This part closes the top of a motor's rotor and carries the payload. Measure depths down from the output face, in mm.

- Payload: 2 kg on four M3 screws, 25 circle, entering 5. Peak torque 0.5 N m, pull 98 N, speed 2,500 rpm.
- Steel sleeve below: outside 48, bore 44.8, top edge at depth 11.
- Fourteen magnets in that sleeve, 7 wide, inner radius 20.4, tops at depth 13. They must be evenly spaced.
- Shaft: 5.012 diameter, flush with the face; its 7 mm collar stops at depth 8. An M3 × 5 set screw bears on its flat at depth 5, reached from the side, midway between payload screws.
- Fixed parts: bearing tube 16 across up to depth 9, windings up to depth 11 inside radius 18.5, core 40 across up to depth 13.

M2 screws at the rim trim the balance. Keep it light. Indoors, 1,500 a year.

Low mass and a lasting press fit point to 6061-T6. Rim, spigot, web and shaft bore are turned in one chucking, so the sleeve runs true to the shaft.

The web is 8 mm thick, down to the shaft's collar. That holds 6 mm of M3 thread for the payload and leaves 1.2 mm closed below the drill. The 5 mm bore grips the shaft with 0.012 mm of interference.

A 44.86 mm spigot presses into the sleeve. Inside it is 41.2 mm, which clears the core by 0.6 mm all round. Its last 1.5 mm is milled into fourteen fingers with 7.1 mm gaps, and these space the magnets.

A 3.2 mm side hole leads to the set screw's thread. A blind 6 mm hole, 4 mm deep under the opposite side, makes up for the metal it removes. Four M2 holes in the rim take trim screws. Edges are chamfered 0.8 mm at the face and the part is anodised.

The part in CadQuery (millimetres):

```python
"""Rotor cap. The origin lies in the output face."""

import math
import cadquery as cq

BODY_D = 48
HEIGHT = 48.5
CAP_H = 11
SHAFT_D = 5
CAP_CHAMFER = 0.8
CHAMFER = 0.3
SEAM_CHAMFER = 0.1
LEAD_IN = 0.5
BODY_R = BODY_D / 2
MOUNT_PCD = 25
MOUNT_COUNT = 4
MOUNT_THREAD = 3
M3_DRILL_D = 2.5
MOUNT_SINK_D = 3.3
LOAD_THREAD_DEPTH = 6
LOAD_DRILL_DEPTH = 6.8
RIM_THREAD = 2
RIM_SINK_D = 2.5
RIM_HOLE_DROP = 4
RIM_THREAD_DEPTH = 4
M2_DRILL_D = 1.6
RIM_DRILL_DEPTH = 5.5
SET_ANGLE = -45
SET_DROP = 5
SET_ACCESS_D = 3.2
SET_ACCESS_DEPTH = 15
SET_THREAD = 3
CORE_D = 40
CORE_Z = 11
SHEET = 0.35
SHEETS = 70
CORE_H = SHEETS * SHEET
POLES = 14
AIR_GAP = 0.4
MAGNET_T = 2
MAGNET_W = 7
SLEEVE_BORE = CORE_D + 2 * (AIR_GAP + MAGNET_T)
SPIGOT_D = SLEEVE_BORE + 0.06  # pressed and bonded
SPIGOT_H = HEIGHT - CAP_H - CORE_Z - CORE_H
FINGER_H = 1.5
FINGER_GAP = MAGNET_W + 0.1
CAP_BORE = 41.2
CAP_WEB = 8
CAP_DEPTH = CAP_H + SPIGOT_H + FINGER_H
BALANCE_D, BALANCE_DEPTH, BALANCE_R, BALANCE_ANGLE = 6, 4, 15.5, SET_ANGLE + 180


def polar_point(radius, angle):
    return radius * math.cos(math.radians(angle)), radius * math.sin(math.radians(angle))


def rim_workplane(angle, drop):
    """A workplane that touches the rim and faces outward."""
    return cq.Workplane(cq.Plane(
        origin=(*polar_point(BODY_R, angle), -drop), xDir=(0, 0, -1), normal=(*polar_point(1, angle), 0)))


bore, spigot = SHAFT_D / 2, SPIGOT_D / 2
cap = (
    cq.Workplane("XZ")
    .polyline([
        (bore, 0), (BODY_R - CAP_CHAMFER, 0), (BODY_R, -CAP_CHAMFER), (BODY_R, SEAM_CHAMFER - CAP_H), (BODY_R - SEAM_CHAMFER, -CAP_H),
        (spigot, -CAP_H), (spigot, LEAD_IN - CAP_DEPTH), (spigot - CHAMFER, -CAP_DEPTH), (CAP_BORE / 2, -CAP_DEPTH),
        (CAP_BORE / 2, -CAP_WEB), (bore + CHAMFER, -CAP_WEB), (bore, CHAMFER - CAP_WEB)])
    .close()
    .revolve(360, (0, 0, 0), (0, 1, 0))
)

# Fingers that space the magnets
cap = cap.cut(
    cq.Workplane("XY", origin=(0, 0, -CAP_DEPTH))
    .polarArray(CAP_BORE / 2, 0, 360, POLES)
    .rect(3 * MAGNET_T, FINGER_GAP)
    .extrude(FINGER_H)
)

# Load holes, with chamfered mouths
cap = (
    cap.copyWorkplane(cq.Workplane("XY"))
    .polarArray(MOUNT_PCD / 2, 0, 360, MOUNT_COUNT)
    .cskHole(MOUNT_THREAD, MOUNT_SINK_D, 90, LOAD_THREAD_DEPTH)
    .polarArray(MOUNT_PCD / 2, 0, 360, MOUNT_COUNT)
    .hole(M3_DRILL_D, LOAD_DRILL_DEPTH)
)

# Tapped holes in the rim, for balance screws or a load
for i in range(MOUNT_COUNT):
    cap = (
        cap.copyWorkplane(rim_workplane(i * 360 / MOUNT_COUNT, RIM_HOLE_DROP))
        .pushPoints([(0, 0)])
        .cskHole(RIM_THREAD, RIM_SINK_D, 90, RIM_THREAD_DEPTH)
        .pushPoints([(0, 0)])
        .hole(M2_DRILL_D, RIM_DRILL_DEPTH)
    )

# Way to the set screw, and its thread
cap = (
    cap.copyWorkplane(rim_workplane(SET_ANGLE, SET_DROP))
    .pushPoints([(0, 0)])
    .cboreHole(SET_THREAD, SET_ACCESS_D, SET_ACCESS_DEPTH, BODY_R)
)

# Balances the way to the set screw
cap = cap.cut(
    cq.Workplane("XY", origin=(0, 0, -CAP_WEB))
    .pushPoints([polar_point(BALANCE_R, BALANCE_ANGLE)])
    .circle(BALANCE_D / 2)
    .extrude(BALANCE_DEPTH)
)

result = cap
```
